Please design the base tub of a round pool cleaner, 50,000 a year. Datum: floor centre, z up, travel along y, mm.

- Cover: 330 across, seats at z 58.5; grooves 7.6 wide, 2 deep on both axes.
- Four latches on the diagonals: 3 mm pins at radius 161, z 42; bodies 25 wide. They share an 80 N lift.
- Four 45 x 19 wheels in forks: 12 mm stems, 8 mm from z 69.8 up, 133.5 out on the axes, clipped above z 73.5. The y pair sits 0.5 higher and steers ±15° in 3° clicks. Each fork has a 5 x 4 peg 16 from its stem's axis, toward -y, and a sprung ridge 23 from it, toward +y.
- Pod: 129 across, bottom at z 22.5, six 10 x 2.2 feet at radius 50.
- Eight steel discs, 50 x 6, stacked in pairs at (±86, ±68), under lids welded on at z 35.9; an arm on each lid keeps a door's pin down.
- Two suction doors, 106 wide, 2.8 mm pins at y ±99, z 29.9.
- Two scrapers, 138 long, heads 3.5 thick with barbs to 4.4, at y ±71.
- Four drain valves, 4 mm studs, at (±86, ±19), each under a 32 mm disc of mesh welded on at z 26.2.
- Filter tray resting on a shelf at z 51.7.

Chlorinated water, -20 to 45 °C.

So many interfaces in one piece call for moulding. ABS gives a stiff tub, with 3.2 mm main walls and 1° of draft.

The floor lies at z 19 and rises toward front and rear. Two inlets of about 100 x 16 mm reach down to z 12, close to the dirt, and up to z 29, where the doors close them.

Each fork stem runs in a tower up to z 73.5, or 74 at front and rear. Its bore tapers from 12.7 to 12.3 mm, which leaves the 12 mm stem room for sand; an 8.3 mm hole above it passes the stem's tip. Grooves 3° apart in the housing roof take the steering clicks; the side forks, which don't steer, get a single groove and a close peg hole.

The latch lugs are forks that open downward. A lift pulls the pins up into their closed ends, and a springy loop beside each fork keeps the pin in. The loops' slots are formed through the shelf, so the mould needs no slides there.

Round pockets hold the discs, and notches in the floor pass the pod's feet.

CAD program (FreeCAD, mm):

```python
"""Chassis."""

import FreeCAD as App
import Part
from FreeCAD import Vector
from math import asin, cos, degrees, radians, sin, tan

WALL = 3.2
DRAFT = 1.0
RIB_DRAFT = 0.6
SHUT_OFF = 3
AXES = (0, 90, 180, 270)
RIM_R, SEAM_Z, SHELF_Z = 165, 58.5, 48.5
FLOOR_Z, SKIRT_Z = 19, 17.5
BOW_R, FLANK_R, FLANK_X = 141, 147.5, 89.5
RAMP_Y, RAMP_RISE = 110, 6.5
WHEEL_AT, WELL_R, BAY_R, WELL_FLARE, WELL_TOP = 133.5, 25, 28, 25, 52
ROCK = 0.5  # the front and rear wheels stand higher, so the jet rocks the robot onto the leading one, which alone steers
TOWER_BORE, TOWER_TOP, TOWER_BLEND = 12.7, 73.5, 2
SLEEVE_R, SERVICE_R = 64.7, 52  # the pod's sleeve, and the opening that bares its button
INLET_Y, INLET_L, INLET_W, INLET_TOP, INLET_LIP = 86, 100, 16, 29, 12
SCRAPER_Y, SCRAPER_L, SCRAPER_SLOT = 71, 138, 3.6
DRAINS = [(sx * 86, sy * 19) for sx in (1, -1) for sy in (1, -1)]
DRAIN_HOLES_R, DRAIN_HOLE, DRAIN_STUD = 8.3, 6.5, 4
SCREEN_R, SCREEN_RIM, SCREEN_Z = 16, 2, FLOOR_Z + WALL + 4  # a disc of mesh over each drain, above the settled sand
BALLAST_D, BALLAST_T, BALLAST_SLUGS = 50, 6, 2  # under water it leaves about 6 N on the wheels, so that the jet can't tip the robot over a caught wheel
BALLAST_LID_Z = FLOOR_Z + WALL + BALLAST_SLUGS * BALLAST_T + 1.7
KEY_ANGLE = 62  # the lug that lets the tray in one way only
STEM_TIP_D = 8
STEM_TOP = 80
PEG_AT, PEG_W, PEG_L = 16, 5, 4
STEER, CLICK = 15, 3  # one click is an arc of 2.5 m radius; with both forks turned the same way, each run starts on a new heading
LEAF_TIP = 24
RIDGE_L, RIDGE_DEPTH = 1.5, 0.55
LATCH_U = 161
LATCH_Z = 42
LATCH_W = 25
LATCH_PIN = 3
HEEL_W = 8
LUG_V = LATCH_W / 2 + 0.3
LUG_T = 1.8
LOOP_V = LATCH_W / 2 + 3.4
LOOP_T = 1.4
BAR_OUT = 162.1
DOOR_Y, DOOR_T, DOOR_PIN, DOOR_TAIL, DOOR_TAIL_X, DOOR_SWING = 99, 1.8, 3, 6, 42, 60
DOOR_Z, DOOR_LUG_X = INLET_TOP + DOOR_T / 2, INLET_L / 2 + 4.8
KEEPER = 31  # each ballast lid lies so far, in x and y, from a door's pin, and keeps it down with an arm
BALLAST_AT = [(sx * (DOOR_LUG_X + KEEPER), sy * (DOOR_Y - KEEPER)) for sx in (1, -1) for sy in (1, -1)]
GROOVE_W, GROOVE_DEPTH = 7.6, 2
WINDOW_U = 149
FENCE_R = 153
TRAY_Z = 60.5
FEET, FEET_R, FEET_L, FEET_T = 6, 50, 10, 2.2  # the lifted cover stands on them, clear of its button and electrodes

XZ = App.Rotation(Vector(1, 0, 0), 90)
YZ = App.Rotation(Vector(1, 1, 1), 120)


def lean(height, angle=DRAFT):
    return abs(height) * tan(radians(angle))


def polar(r, angle):
    return r * cos(radians(angle)), r * sin(radians(angle))


def contour(corners, z=0):
    """A wire at z through corners (a, b), or (a, b, radius) where one is rounded."""
    points = [Vector(c[0], c[1], z) for c in corners]
    bends = []
    for i, here in enumerate(points):
        bend = [here]
        if len(corners[i]) == 3:
            radius = corners[i][2]
            u = (points[i - 1] - here).normalize()
            v = (points[(i + 1) % len(points)] - here).normalize()
            half = u.getAngle(v) / 2
            bend = [
                here + u * (radius / tan(half)),
                here + (u + v).normalize() * (radius / sin(half) - radius),
                here + v * (radius / tan(half)),
            ]
        bends.append(bend)
    edges = []
    for i, bend in enumerate(bends):
        edges.append(Part.LineSegment(bends[i - 1][-1], bend[0]).toShape())
        if len(bend) == 3:
            edges.append(Part.Arc(*bend).toShape())
    return Part.Wire(edges)


def outline(*corners):
    """A face through corners (a, b), or (a, b, radius) where one is rounded."""
    return Part.Face(contour(corners))


def shrunk(corners, by):
    """Counterclockwise corners, with every side set in."""
    moved = []
    for i, (a, b, *radius) in enumerate(corners):
        before, after = corners[i - 1], corners[(i + 1) % len(corners)]
        u = Vector(a - before[0], b - before[1], 0).normalize()
        v = Vector(after[0] - a, after[1] - b, 0).normalize()
        step = (v - u) * (by / u.cross(v).z)
        moved.append((a + step.x, b + step.y, *[r - by for r in radius]))
    return moved


def oblong(length, width, radius=0, at=(0, 0)):
    """The corners of a rectangle."""
    return [(at[0] + sx * length / 2, at[1] + sy * width / 2, *([radius] if radius else [])) for sx, sy in ((1, 1), (-1, 1), (-1, -1), (1, -1))]


def turned(*corners, seam=0):
    """A section (r, z) revolved about z, with its seam at that angle."""
    section = outline(*corners).rotated(Vector(0, 0, 0), Vector(1, 0, 0), 90)
    if seam:
        section = section.rotated(Vector(0, 0, 0), Vector(0, 0, 1), seam)
    return section.revolve(Vector(0, 0, 0), Vector(0, 0, 1), 360)


def post(d, z0, z1, angle=RIB_DRAFT):
    """A boss or core pin, d across at z0, that narrows toward z1."""
    return turned((0, z0), (d / 2, z0), (d / 2 - lean(z1 - z0, angle), z1), (0, z1))


def ring_rib(inner, outer, z0, z1, angle=RIB_DRAFT):
    """A round wall with its root at z0, and these radii at its tip, z1."""
    more = lean(z1 - z0, angle)
    return turned((inner - more, z0), (outer + more, z0), (outer, z1), (inner, z1))


def drafted(corners, z0, z1, angle=RIB_DRAFT):
    """The profile with these corners stands at z0 and narrows toward z1."""
    root = contour(corners, z0)
    if not angle:
        return Part.Face(root).extrude(Vector(0, 0, z1 - z0))
    return Part.makeLoft([root, contour(shrunk(corners, lean(z1 - z0, angle)), z1)], True, True)


def wedge(length, width, at, z0, z1, angle=RIB_DRAFT):
    """A sharp-edged block, length by width at z0, that narrows toward z1."""
    a, b, less = length / 2, width / 2, lean(z1 - z0, angle)
    body = Part.makeWedge(-a, 0, -b, less - b, less - a, a, abs(z1 - z0), b, b - less, a - less)
    body = body.rotated(Vector(0, 0, 0), Vector(1, 0, 0), 90 if z1 > z0 else -90)
    return body.translated(Vector(at[0], at[1], z0))


def across(section, plane, half, middle=0):
    """A section on that plane, extruded to both sides of middle."""
    body = section.translated(Vector(0, 0, middle - half)).extrude(Vector(0, 0, 2 * half))
    return body.transformed(App.Placement(Vector(0, 0, 0), plane).toMatrix())


def spread(shape, *angles):
    """Copies of the shape, turned about z."""
    return [shape.rotated(Vector(0, 0, 0), Vector(0, 0, 1), a) for a in angles]


def cradle(a, z, d, way):
    """An open bearing with a flared mouth, for a pin of d; way is +1 if it opens upward."""
    r = d / 2 + 0.05
    mouth = [Vector(a + s * w, z + way * h, 0) for s in (1, -1) for w, h in ((r, 0), (r + 0.03, r), (r + 0.4, 1.6 * d))[::s]]
    seat = Part.Arc(mouth[-1], Vector(a, z - way * r, 0), mouth[0]).toShape()
    return Part.Face(Part.Wire([seat] + Part.makePolygon(mouth).Edges))


def vee(at, radius, reach=175):
    """The corners of the flaring notch round a wheel on the +x axis; the outer two, rounded as well, lie beyond the rim."""
    apex = at - radius / sin(radians(WELL_FLARE))
    half = (reach - apex) * tan(radians(WELL_FLARE))
    return [(apex, 0, radius), (reach, -half, 1), (reach, half, 1)]


WHEELS = {"front": (0, -WHEEL_AT, ROCK), "rear": (0, WHEEL_AT, ROCK), "left": (-WHEEL_AT, 0, 0), "right": (WHEEL_AT, 0, 0)}
WELLS = [App.Placement(Vector(0, 0, ROCK if a % 180 else 0), App.Rotation(Vector(0, 0, 1), a)) for a in AXES]


def at_wells(shape):
    """Copies of a shape on the +x axis, one for each wheel."""
    return [shape.transformed(well.toMatrix()) for well in WELLS]


def housing(inset):
    """The well of a wheel on the +x axis; where its round part meets the straight one, the corners round out upward."""
    z0, z1 = SHELF_Z - 1 + inset, WELL_TOP + inset
    r, w = WELL_R - 0.3 + inset, 15 + inset
    meet = degrees(asin(w / r))
    corner_x, end_x = WHEEL_AT + r * cos(radians(meet)), WHEEL_AT + 40

    def section(z):
        d = lean(z - z0, 2)
        steps = [polar(d, a) for a in (meet, (meet + 90) / 2, 90)]
        left, right = [[Vector(corner_x - dx, side * (w - dy), z) for dx, dy in steps] for side in (1, -1)]
        ends = [Vector(end_x, right[2].y, z), Vector(end_x, left[2].y, z)]
        return Part.Wire([
            Part.Arc(left[0], Vector(WHEEL_AT - r + d, 0, z), right[0]).toShape(),
            Part.Arc(right[0], right[1], right[2]).toShape(),
            Part.LineSegment(right[2], ends[0]).toShape(),
            Part.LineSegment(ends[0], ends[1]).toShape(),
            Part.LineSegment(ends[1], left[2]).toShape(),
            Part.Arc(left[2], left[1], left[0]).toShape(),
        ])

    edge = RIM_R - WALL - 0.5 + inset
    limit = turned((0, z0), (edge, z0), (edge - lean(z1 + 1 - z0, 2), z1 + 1), (0, z1 + 1), seam=180)
    return Part.makeLoft([section(z0 + 0.25), section(z1)], True, True).common(limit)


def hull(inset, top):
    """The chassis's outside, set in by inset: tub, rim shelf and wheel wells."""
    floor = FLOOR_Z + inset
    flank = post(2 * (FLANK_R - inset), SHELF_Z + WALL + 1, floor, DRAFT)
    flank = flank.common(wedge(100, 320, (FLANK_X + inset + 49.5, 0), SHELF_Z + WALL + 2, floor - 1, DRAFT))
    body = post(2 * (BOW_R - inset), SHELF_Z + WALL + 1, floor, DRAFT)
    body = body.fuse(spread(flank, 0, 180))
    for side in (1, -1):
        ramp = outline((side * RAMP_Y, floor), (side * (2 * BOW_R - RAMP_Y), floor + 2 * RAMP_RISE), (side * 175, 0), (side * RAMP_Y, 0))
        body = body.cut(across(ramp, YZ, 160))
    body = body.cut(spread(drafted(vee(WHEEL_AT, BAY_R + inset), SKIRT_Z - 1, SHELF_Z + WALL + 2, DRAFT), *AXES))
    edge = RIM_R - inset
    rim = turned((0, SHELF_Z + inset), (edge - lean(SEAM_Z - SHELF_Z, 3), SHELF_Z + inset, 1), (edge + lean(top - SEAM_Z, 3), top), (0, top), seam=45)
    return body.fuse(rim).cut(at_wells(housing(inset)))


def peg_way(swing):
    """The hole for a fork's peg, about the stem; swing lengthens it to a curved slot."""
    z0, z1 = WELL_TOP - 1, WELL_TOP + WALL + 1
    if not swing:
        return drafted(oblong(PEG_W + 0.4, PEG_L + 0.6, at=(0, -PEG_AT)), z0, z1, 0)
    apex = PEG_W / 2 / sin(radians(swing))
    way = drafted([(0, apex), (-lean(40, swing), apex - 40), (lean(40, swing), apex - 40)], z0, z1, 0)
    way = way.common(Part.makeCylinder(PEG_AT + PEG_L / 2 + 0.5, z1 - z0 + 2, Vector(0, 0, z0 - 1)))
    return way.cut(Part.makeCylinder(PEG_AT - PEG_L / 2 - 0.3, z1 - z0 + 2, Vector(0, 0, z0 - 1)))


def detent_vee(length):
    """The ridge on a fork's leaf, or a groove for it in the housing's roof, about the stem."""
    tip, side = WELL_TOP + RIDGE_DEPTH, RIDGE_DEPTH + 0.7
    return across(outline((-side, tip - side), (side, tip - side), (0, tip)), XZ, length / 2, RIDGE_L / 2 + 0.1 - LEAF_TIP)


def door_stop():
    """The section of a wedge on which the open door's tail lies flat."""
    def face(along):
        (ty, tz), (ny, nz) = polar(along, -DOOR_SWING), polar(DOOR_T / 2, -DOOR_SWING - 90)
        return DOOR_Y + ty + ny, DOOR_Z + tz + nz

    top, foot, back = face(2.2), face(DOOR_TAIL + 3.5), INLET_Y + INLET_W / 2 + 1
    return outline((back, foot[1]), foot, top, (back, top[1]))


def inlet_duct():
    """One inlet with its lips, the scraper's channel, and the door's lugs and stops."""
    mid = FLOOR_Z + WALL / 2
    stop = across(door_stop(), YZ, 2).common(wedge(2.4, 30, (0, DOOR_Y), mid, DOOR_Z))
    upper, lower = [drafted(oblong(INLET_L + 4.4, INLET_W + 4.4, 4.2, (0, INLET_Y)), mid, z) for z in (INLET_TOP, INLET_LIP)]
    walls = [lower, drafted(oblong(SCRAPER_L + 3.6, SCRAPER_SLOT + 3.6, 1.5, (0, SCRAPER_Y)), mid, INLET_LIP + 1)]
    gaps = [wedge(SCRAPER_L - 0.2, SCRAPER_SLOT, (0, SCRAPER_Y), INLET_LIP, FLOOR_Z, 0.5)]
    for side in (1, -1):
        walls.append(drafted(oblong(2.6, 8, 0.5, (side * DOOR_LUG_X, DOOR_Y)), mid, DOOR_Z + 3))
        gaps.append(across(cradle(DOOR_Y, DOOR_Z, DOOR_PIN, 1), YZ, 1.6, side * DOOR_LUG_X))
        walls.append(stop.translated(Vector(side * DOOR_TAIL_X, 0, 0)))
    return upper.fuse(walls).cut(gaps)


def latch_notch():
    return wedge(12, LATCH_W + 0.6, (BAR_OUT + 5.85, 0), SHELF_Z - 0.01, SEAM_Z + 0.5)


def latch_lugs():
    """On each side a fork bears the latch's pin; beside it a loop springs aside for the pin's end, and closes the hole."""
    root, tip, middle = SHELF_Z + 1, LATCH_Z - 4.5, LATCH_U - 1.2
    loop = drafted(oblong(8, LOOP_T, 0.3, (middle, LOOP_V + LOOP_T / 2)), root, tip)
    loop = loop.cut(across(outline((LOOP_V, tip + 1.5), (LOOP_V, tip - 0.1), (LOOP_V + 0.7, tip - 0.1)), YZ, 5, middle))
    lug = drafted(oblong(8, LUG_T, 0.3, (middle, LUG_V + LUG_T / 2)), root, LATCH_Z - 2)
    lug = lug.cut(across(cradle(LATCH_U, LATCH_Z, LATCH_PIN, -1), XZ, 20))
    return [lug, loop, lug.mirror(Vector(0, 0, 0), Vector(0, 1, 0)), loop.mirror(Vector(0, 0, 0), Vector(0, 1, 0))]


def loop_windows():
    """The mould forms each loop's slot from above, through the shelf, and shuts off on both sides of the loop."""
    top, floor = SEAM_Z + 0.5, LATCH_Z - LATCH_PIN / 2 - 0.05
    section = outline(*[(LOOP_V + LOOP_T / 2 + s * (LOOP_T / 2 + 0.1 + lean(z - floor, SHUT_OFF)), z) for s in (1, -1) for z in (floor, top)[::s]])
    window = across(section, YZ, 5, LATCH_U)
    window = window.common(wedge(LATCH_PIN + 0.1 + 2 * lean(top - floor, RIB_DRAFT), 10, (LATCH_U, LOOP_V), top, floor))
    return [window, window.mirror(Vector(0, 0, 0), Vector(0, 1, 0))]


inside, tower_r, roof = FLOOR_Z + WALL, TOWER_BORE / 2 + WALL, WELL_TOP + WALL
skirt = ring_rib(FLANK_R - 3.4, FLANK_R - 0.9, inside - 0.5, SKIRT_Z, DRAFT)
skirt = skirt.common(wedge(100, 320, (FLANK_X + 50.3, 0), inside, SKIRT_Z - 1, DRAFT))
skirt = skirt.cut(drafted(vee(WHEEL_AT, BAY_R + 0.3), SKIRT_Z - 1, inside, DRAFT))

chassis = hull(0, SEAM_Z).cut(hull(WALL, SEAM_Z + 1))
chassis = chassis.fuse(spread(skirt, 0, 180))

# latch seats with a drain slot on each side of the heel, and the tabs that enter the cover's grooves
seats = [drafted(oblong(3.2, 2 * LOOP_V + 1, 0.5, (BAR_OUT - 0.7, 0)), SHELF_Z + 1, SEAM_Z)] + latch_lugs()
openings = [latch_notch()] + loop_windows()
for side in (1, -1):
    openings.append(drafted(oblong(6, 5, 1.5, (WINDOW_U + 4.5, side * (HEEL_W + 0.5))), SHELF_Z - 1, SHELF_Z + WALL + 1, 0))
chassis = chassis.fuse([s for seat in seats for s in spread(seat, 45, 135, 225, 315)])
chassis = chassis.cut([o for opening in openings for o in spread(opening, 45, 135, 225, 315)])
tab = drafted(oblong(GROOVE_DEPTH - 0.4, GROOVE_W - 0.5, 0.3, (RIM_R - GROOVE_DEPTH / 2 + 0.1, 0)), SEAM_Z, SEAM_Z + 3.5, 3)
key = drafted(oblong(6, 2, 0.5, (FENCE_R - 2.5, 0)), SHELF_Z + 1, SHELF_Z + WALL + 4)
chassis = chassis.fuse(spread(tab, *AXES) + spread(key, KEY_ANGLE))

# stem towers, peg holes and the grooves of the detents
stop = drafted(oblong(3, 5.5, 1, (WHEEL_AT - 9.7, 0)), WELL_TOP + 1, STEM_TOP)
tower = turned((0, WELL_TOP + 1), (tower_r + 3, WELL_TOP + 1), (tower_r + 3, roof), (tower_r, roof, TOWER_BLEND), (tower_r - 0.3, TOWER_TOP, 0.5), (0, TOWER_TOP), seam=180)
chassis = chassis.fuse(at_wells(stop) + at_wells(tower.translated(Vector(WHEEL_AT, 0, 0))))
holes = []
for x, y, z in WHEELS.values():
    swing = 0 if x else STEER
    cores = [post(TOWER_BORE, WELL_TOP - 1, TOWER_TOP - WALL), post(STEM_TIP_D + 0.3, TOWER_TOP - WALL - 1, TOWER_TOP + 1, 0)]
    cores += spread(peg_way(swing), *((0, 180) if swing else (0,)))
    cores += spread(detent_vee(RIDGE_L + 0.7), *range(-swing, swing + 1, CLICK))
    holes += [core.translated(Vector(x, y, z)) for core in cores]
chassis = chassis.cut(holes)

# sleeve for the pod; notches for its feet let the cover in only with the jets along the wheels
chassis = chassis.fuse(ring_rib(SLEEVE_R, SLEEVE_R + 1.8, inside - 1, TRAY_Z))
foot = drafted(oblong(FEET_L + 2, FEET_T + 2, 1, (FEET_R, 0)), FLOOR_Z - 1, inside + 1, 3)
chassis = chassis.cut([post(2 * SERVICE_R, FLOOR_Z - 1, inside + 1, 3)] + spread(foot, *[i * 360 / FEET for i in range(FEET)]))

# inlets, and drains with a rim for each one's mesh
chassis = chassis.fuse(spread(inlet_duct(), 0, 180))
chassis = chassis.cut(spread(drafted(oblong(INLET_L + 0.2, INLET_W + 0.2, 2, (0, INLET_Y)), INLET_LIP - 1, INLET_TOP + 1), 0, 180))
rims, holes = [], []
for x, y in DRAINS:
    rims.append(ring_rib(SCREEN_R - SCREEN_RIM, SCREEN_R, inside - 1, SCREEN_Z).translated(Vector(x, y, 0)))
    holes.append(Part.makeCylinder(DRAIN_STUD / 2, 3 * WALL, Vector(x, y, FLOOR_Z - 1.5 * WALL)))
    for i in range(6):
        dx, dy = polar(DRAIN_HOLES_R, i * 60)
        holes.append(Part.makeCylinder(DRAIN_HOLE / 2, 3 * WALL, Vector(x + dx, y + dy, FLOOR_Z - 1.5 * WALL)))
chassis = chassis.fuse(rims).cut(holes)

# ballast pockets
pocket = ring_rib(BALLAST_D / 2 + 0.4, BALLAST_D / 2 + 2.2, inside - 1, BALLAST_LID_Z)
chassis = chassis.fuse([pocket.translated(Vector(x, y, 0)) for x, y in BALLAST_AT])

result = chassis.removeSplitter()
Part.show(result)
```
